On the base of an industrial robot is a milled pad, about 43 × 47 mm, on which a fitter stands a precision level when the joints are calibrated. Between calibrations, perhaps for years, the pad must be kept from knocks, boots and coolant. It has two M4 threads, 26 mm apart on the middle line that runs along its 43 mm side, and 8.5 mm deep, for M4 × 10 screws. When the robot turns on its base, the tip of a hanging stop pin passes 10 mm above the pad, and must clear the guard and its screw heads. The guard has to come off with one hex key and go back either way round. Make 1,500 a year.

A flat plate is all this needs. It is laser-cut from 3 mm S355, tumbled to take off the edges, and painted.

At 44 × 48 mm with 8 mm corners it covers the whole pad and hardly stands out beyond it, so nothing catches. Three millimetres resist a boot and leave 7 mm of each screw in the thread, short of the hole's end. With the 4 mm screw heads the guard stands 7 mm high, 3 mm below the stop pin. The two 4.5 mm holes lie symmetrically, so the plate fits either way round. It has no gasket: it guards against blows, but coolant can creep under it, so the bare iron needs a film of grease.

The part in CadQuery (millimetres):

```python
"""Level cover."""

import cadquery as cq

CLEAR = {3: 3.4, 4: 4.5, 5: 5.5, 6: 6.6, 8: 9, 10: 11, 12: 13, 16: 17.5}
LEVEL_WIDTH, LEVEL_HEIGHT, LEVEL_CORNER_R = 44, 48, 8
LEVEL_COVER_T, LEVEL_SCREWS = 3, [(-13, 0), (13, 0)]

cover = (
    cq.Workplane("XY")
    .rect(LEVEL_WIDTH, LEVEL_HEIGHT)
    .extrude(LEVEL_COVER_T)
    .edges("|Z")
    .fillet(LEVEL_CORNER_R)
)
screw_holes = (
    cq.Workplane("XY")
    .pushPoints(LEVEL_SCREWS)
    .circle(CLEAR[4] / 2)
    .extrude(LEVEL_COVER_T)
)

result = cover.cut(screw_holes)
```
